A slim rod runs down the inner side of an exoskeleton's shank and ends at an unpowered ankle hinge. This part is the hinge's upper half.

Datum: the pin's axis, with z up and the foot eye's middle plane as zero sideways.

- Foot eye: 4 mm thick, rising 9 mm above the pin; it swings 15° up and 20° down.
- Pin: 6 mm, with 14 mm between its head and its clip.
- Rod: 8 mm, ending in an M6 thread that needs about 7 mm of engagement. Turning it sets the leg's length finely. Its axis leans 5.5° toward the other leg as it rises, and passes 1.2 mm to that side at z = 18.
- Load: 350 N along the rod, half the wearer's weight.
- The ankle bone is close by, so it must be small and free of sharp edges.
- Six a year.

The pin fixes the width at 14 mm. A slot of 4.3 mm gives the foot's eye 0.15 mm of play on either side, and its floor at z = 10 clears the eye's top by about 0.6 mm or more through the whole swing. Each cheek is 4.85 mm thick, so 350 N presses the pin's hole with only 6 MPa.

Above the slot, 8 mm of solid metal takes the M6 thread. It is drilled at the rod's own lean of 5.5°. A straight thread would force the rod to bend each time it was screwed in. The hole opens into the slot and nothing stops the rod there, so it must never be turned in deeper than 8 mm: its end would soon jam the foot's eye. The rod's designer is asked for a thread just 8 mm long below a thinner neck, so that the limit is reached when its last turn sinks out of sight.

The block is 12 mm deep and 24 mm long, with its lower end fully rounded about the pin. It is milled from 7075, whose strength suits a short thread that is turned for adjustment. Outline, pin hole and slot are cut in one set-up, which keeps the hole square to the slot; then the top is faced and tapped. The top corners are rounded by 1 mm. Left sharp, the edges round both outer faces could cut the skin over the ankle bone, so they are chamfered by 0.5 mm. The slot's edges are broken by hand with a fine file, and the holes, which pin and rod fill, are deburred.

CAD program (CadQuery, mm):

```python
"""Inner ankle fork. Origin: on the pin; z points up, and x away from the other leg. The thread leans with the rod, and is set with thread lock."""

import cadquery as cq

SHANK = 395
PIN_D = 6
FOOT_EDGE = -103.8  # x of the foot plate's inner edge, to which the piece with the foot's eye is screwed
INNER_T = 4
INNER_X = FOOT_EDGE - INNER_T / 2
HINGE_X = -137
SHANK_BAR = [(HINGE_X, 9), (HINGE_X, -32), (-122.5, -92), (-122.5, -215), (-118.2, -260)]
FORK_W, FORK_R, FORK_L, FORK_FLOOR = 14, 6, 18, 10
FORK_TOP_R = 1
FORK_EDGE = 0.5  # chamfer round both outer faces; the slot's edges are broken by hand, and the holes deburred

BAR_END = cq.Vector(SHANK_BAR[-1][0], 0, SHANK_BAR[-1][1])
SLIDE_WAY = (cq.Vector(SHANK_BAR[-2][0], 0, SHANK_BAR[-2][1]) - BAR_END).normalized()
SLIDE_FOOT = BAR_END + SLIDE_WAY * ((FORK_L - SHANK - SHANK_BAR[-1][1]) / SLIDE_WAY.z)
ANKLE_FORK = cq.Vector(INNER_X, 0, -SHANK)  # the pin, from the middle of the outer knee joint; so are SHANK_BAR and SLIDE_FOOT

fork = (
    cq.Workplane("YZ")
    .moveTo(-FORK_R, 0)
    .threePointArc((0, -FORK_R), (FORK_R, 0))
    .lineTo(FORK_R, FORK_L - FORK_TOP_R)
    .tangentArcPoint((FORK_R - FORK_TOP_R, FORK_L), relative=False)
    .lineTo(-FORK_R + FORK_TOP_R, FORK_L)
    .tangentArcPoint((-FORK_R, FORK_L - FORK_TOP_R), relative=False)
    .close()
    .extrude(FORK_W / 2, both=True)
    .faces("<X or >X")
    .edges()
    .chamfer(FORK_EDGE)
)

pin_hole = cq.Workplane("YZ").circle(PIN_D / 2).extrude(FORK_W, both=True)
slot = cq.Workplane("XY").box(INNER_T + 0.3, 20, 20).translate((0, 0, FORK_FLOOR - 10))

# the rod's hole starts 1 above the fork and runs down into the slot
rod_hole = (
    cq.Workplane(cq.Plane(origin=SLIDE_FOOT - ANKLE_FORK + SLIDE_WAY, xDir=(0, 1, 0), normal=SLIDE_WAY))
    .circle(6 / 2)
    .extrude(-(FORK_L - FORK_FLOOR + 2))
)

result = fork.cut(pin_hole).cut(slot).cut(rod_hole)
```
